- In two joints of a wafer robot's arm, cables pass through a hollow reducer in a plastic tube that must stand still. This part holds the tube's lower end in the middle of the joint.
- Datum: the plane of two seats that face down, on the joint's axis. Each seat has an M4 thread, 54 mm from the axis, on opposite sides.
- The tube is 26.9 mm outside and comes up from below. Its collar, 44 mm across and 2 mm thick, takes two M3 x 6 screws from below, 18.5 mm from the axis, in line with the seats.
- At the tighter joint a pulley 51 mm across spins 1 mm above the datum, and the walls leave a radius of 60 mm.
- Load: tube and cables, well under 1 kg.
- Each robot has two, so 400 are needed a year.

A flat bar across the joint does this: 117 mm long and 4 mm thick, milled from 6061 plate so that the tube's seat can be bored true to the screw holes.

- The 27 mm hole leaves the tube 0.1 mm of play, which keeps it central in the reducer.
- The middle is 40 mm wide, so 6.5 mm of metal stays on each side of the hole. With 10 N on it, the stress there is 10 x 108 / 4 / 35 mm³ = 8 MPa.
- The arms taper to 14 mm. Their corners then lie 58.9 mm from the axis. At the full 40 mm they would reach 61.8 mm and hit the wall.
- The M3 threads go right through. A 6 mm screw passes the 2 mm collar and ends flush with the top face, so nothing stands up toward the spinning pulley.
- Two 4.5 mm holes take the M4 screws from below.

The part in build123d (millimetres):

```python
"""Tube bridge. Its underside lies on z = 0; its top, at z = 4, lies against the seats, which are the brief's datum."""

from dataclasses import dataclass
from build123d import *

TUBE_BRIDGE_HALF = 54
PLATE_T = 4
RING_SEAT = 8
COLLAR_T = 2
METRIC = {2: (0.4, 2.4, 4.4, 3.8, None, 1.5), 2.5: (0.45, 2.9, 5.5, 4.5, None, 2), 3: (0.5, 3.4, 6, 5.5, (5.7, 1.65), 2.5), 4: (0.7, 4.5, 8, 7, (7.6, 2.2), 3),
          5: (0.8, 5.5, 10, 8.5, (9.5, 2.75), 4), 6: (1, 6.6, 11, 10, (10.5, 3.3), 5), 8: (1.25, 9, 15, 13, (14, 4.4), 6)}
Z = Vector(0, 0, 1)
CUT = Mode.SUBTRACT
SIDES = (-1, 1)


@dataclass
class Screws:
    """Like screws that enter at points along way; heads lie sink deep, and the thread begins grip behind the entry."""
    kind: str
    d: float
    length: float
    way: Vector
    points: list
    grip: float = 0
    sink: float = 0

    @property
    def name(self):
        return "Jack post" if self.kind == "Jack" else f"{self.kind} screw M{self.d}x{self.length}"

    def entries(self, at=Pos()):
        return [at * Plane(point, z_dir=-self.way).location for point in self.points]


@dataclass(frozen=True)
class Reducer:
    """A hollow strain wave unit of the hat type: the flanged housing holds the flexspline, and the output is the circular spline.
    Seat of the flange on z = 0; the output points up, and enters its link at out_z."""
    flange: float
    flange_t: float
    pcd: float
    screw: float
    body: float
    depth: float
    out_z: float
    out_d: float
    out_pcd: float
    out_count: int
    in_z: float
    in_d: float
    in_pcd: float
    shaft: float
    bore: float

    @property
    def pulley(self):
        return Pos(0, 0, self.in_z - RING_SEAT)


def pairs(places, z):
    """Places on both sides of y = 0."""
    return sorted({(x, side * y, z) for x, y in places for side in SIDES})


SIZE_25 = Reducer(115, 9, 102, 4, 90, 27.5, 21, 76, 57, 12, -33.5, 42, 35.5, 35, 29)
TUBE_BRIDGE_SCREWS = Screws("Cap", 4, 10, Z, pairs([(0, TUBE_BRIDGE_HALF)], 0), PLATE_T)
TUBE_SCREWS = Screws("Button", 3, 6, Z, pairs([(0, SIZE_25.bore / 2 + 4)], -COLLAR_T), COLLAR_T)


def rod(d, start, way, length, mode=Mode.ADD):
    add(Solid.make_cylinder(d / 2, length, Plane(start, z_dir=way)), mode=mode)


def disc(d, z, mode=Mode.ADD, at=(0, 0)):
    rod(d, (*at, min(z)), Z, max(z) - min(z), mode)


def prism(sketch, span, mode=Mode.ADD, plane=Plane.XY):
    extrude(plane.offset(min(span)) * sketch, amount=max(span) - min(span), dir=plane.z_dir, mode=mode)


def polygon(points):
    """A sketch through points; a third number rounds that corner."""
    if sum(a[0] * b[1] - a[1] * b[0] for a, b in zip(points, [*points[1:], points[0]])) < 0:
        points = points[::-1]
    with BuildSketch() as shape:
        Polygon(*(p[:2] for p in points), align=None)
        for x, y, radius in (p for p in points if len(p) == 3):
            fillet(shape.vertices().sort_by_distance((x, y, 0))[0], radius)
    return shape.sketch


def mirrored(points):
    """A polygon from its half on +y."""
    return polygon([*points, *((x, -y, *r) for x, y, *r in points[::-1] if y)])


def drill(profile, places):
    """Holes of one profile (radius, depth) at places."""
    points = [(0, 0, -profile[0][1]), *((r, 0, -depth) for r, depth in profile), (0, 0, -profile[-1][1])]
    tool = Solid.revolve(Face(Wire.make_polygon(points)), 360, Axis.Z)
    add([tool.moved(place) for place in places], mode=CUT)


def clear(screws, *places):
    """Clearance holes, with their counterbores or countersinks."""
    r, bore, head = METRIC[screws.d][1] / 2, METRIC[screws.d][2] / 2, 1.12 * screws.d + screws.sink
    mouth = [(head, 0), (r, head - r)] if screws.kind == "Countersunk" else [(bore, 0), (bore, screws.sink), (r, screws.sink)] if screws.sink else [(r, 0)]
    drill([*mouth, (r, screws.grip)], [entry for at in places or [Pos()] for entry in screws.entries(at)])


def tap(screws, *places, through=0):
    """Tapped holes: through a wall of that thickness, or blind, the thread past the screw's tip and the core hole past the thread."""
    r, pitch = screws.d / 2, METRIC[screws.d][0]
    end = screws.sink + screws.length + 1.5 * pitch
    bottom = [(r, screws.grip + through)] if through else [(r, end), (r - pitch / 2, end), (r - pitch / 2, end + 2 * pitch)]
    drill([(r, screws.grip), *bottom], [entry for at in places or [Pos()] for entry in screws.entries(at)])


end = TUBE_BRIDGE_HALF + 4.5
with BuildPart() as bridge:
    prism(mirrored([(20, 15), (7, end), (-7, end), (-20, 15)]), (0, PLATE_T))
    disc(SIZE_25.bore - 2, (0, PLATE_T), CUT)
    clear(TUBE_BRIDGE_SCREWS)
    tap(TUBE_SCREWS, through=PLATE_T)

result = bridge.part
```
